Equipment tray for a glider's fuselage. x is aft of the nose tip, y from the centre line, z up from the bench.

It rests at z 181 on three cross frames, at x 152, 218 and 292. The rear two have M2.5 threads at y ±20. There is room from x 137 to 310 and 80 mm across. It goes in through a hatch in the left side, already loaded with the circuit boards.

On top it carries:
- a radiosonde, 0.1 kg, 30 mm along x and 76 across, centred at x 176, held by a 12 mm strap that goes round it and the tray fore and aft;
- a stack of boards on four M3 screws, 30.5 mm square, centred at x 255. The lowest board's solder joints are within 5 mm of the tray.

A landing can shake it at 33 g. The air gets as cold as −70 °C. Yearly need: 50.

Solder joints sit within 5 mm of this plate, so it should insulate. Phenolic laminate does, and is light and stiff enough at 2 mm. It is drilled and routed from sheet, which suits a flat part at this number.

The plate is 147 × 50 mm, from x 150 to 297, so it just covers all three frames and slips through the side hatch. The sonde overhangs it on both sides, which does no harm.

Two slots 16 mm wide let the strap round, one ahead of the sonde and a longer one behind. Their corners have a radius of 2 mm, so that the 12 mm strap lies flat between them. They leave 34 mm of plate. At 33 g the sonde weighs 32 N. Of that, 12 N goes to the frame at 218, so the front edge of the rear slot sees 12 × 27 / 23 mm³ = 14 MPa, well within the laminate's strength.

That is with the sonde pressed down. Against a shake upward, nothing holds the plate's front end, and it bends from the screws at 218. The rear edge of the rear slot, 35 mm behind the sonde's middle, then sees 32 × 35 / 23 mm³ = 49 MPa. Slots 32 mm wide would leave 18 mm of plate, and 32 × 35 / 12 mm³ = 93 MPa, which leaves next to nothing in a laminate that breaks at 100 MPa or a little more.

A 50 × 18 mm window between the stack's screws saves about 2 g. With the screws' holes it leaves 25 mm of plate, the weakest place. In the upward shake the bending falls off from the frame at 218 to the one at 292, 74 mm behind, and the stack's front screws are 52 mm short of that: 32 × 42 × 52 / 74 / 17 mm³ = 56 MPa, a little over half of what the laminate bears. Four M2.5 screws hold the tray down.

The part in FreeCAD (millimetres):

```python
"""Tray. x and y are as in the brief; z = 0 is the tray's underside, which lies 181 above the bench."""

import FreeCAD as App
import Part
from FreeCAD import Vector

TRAY_X = (150, 297)
TRAY_HALF = 25
TRAY_T = 2
TRAY_RIBS = (152, 218, 292)
TRAY_SCREWS = [(x, y) for x in TRAY_RIBS[1:] for y in (-20, 20)]
STACK_X = 255
STACK_PITCH = 30.5
STACK_HOLES = [(x * STACK_PITCH / 2, y * STACK_PITCH / 2) for x in (-1, 1) for y in (-1, 1)]
SONDE = (30, 76, 22)
SONDE_X = 176


def rounded_plate(x, length, width, r):
    """A plate as thick as the tray, centred on (x, 0), with rounded corners."""
    box = Part.makeBox(length, width, TRAY_T, Vector(x - length / 2, -width / 2, 0))
    corners = [e for e in box.Edges if e.BoundBox.ZLength > TRAY_T / 2]
    return box.makeFillet(r, corners)


tray = rounded_plate(sum(TRAY_X) / 2, TRAY_X[1] - TRAY_X[0], 2 * TRAY_HALF, 3)

cuts = []
for side, length in ((-1, 7), (1, 20)):  # the sonde's strap passes through these
    cuts.append(rounded_plate(SONDE_X + side * (SONDE[0] + length) / 2, length, 16, 2))
cuts.append(rounded_plate(STACK_X, 50, 18, 5))
for x, y in STACK_HOLES:
    cuts.append(Part.makeCylinder(3.4 / 2, TRAY_T, Vector(STACK_X + x, y, 0)))
for x, y in TRAY_SCREWS:
    cuts.append(Part.makeCylinder(2.9 / 2, TRAY_T, Vector(x, y, 0)))

result = tray.cut(cuts)
Part.show(result)
```
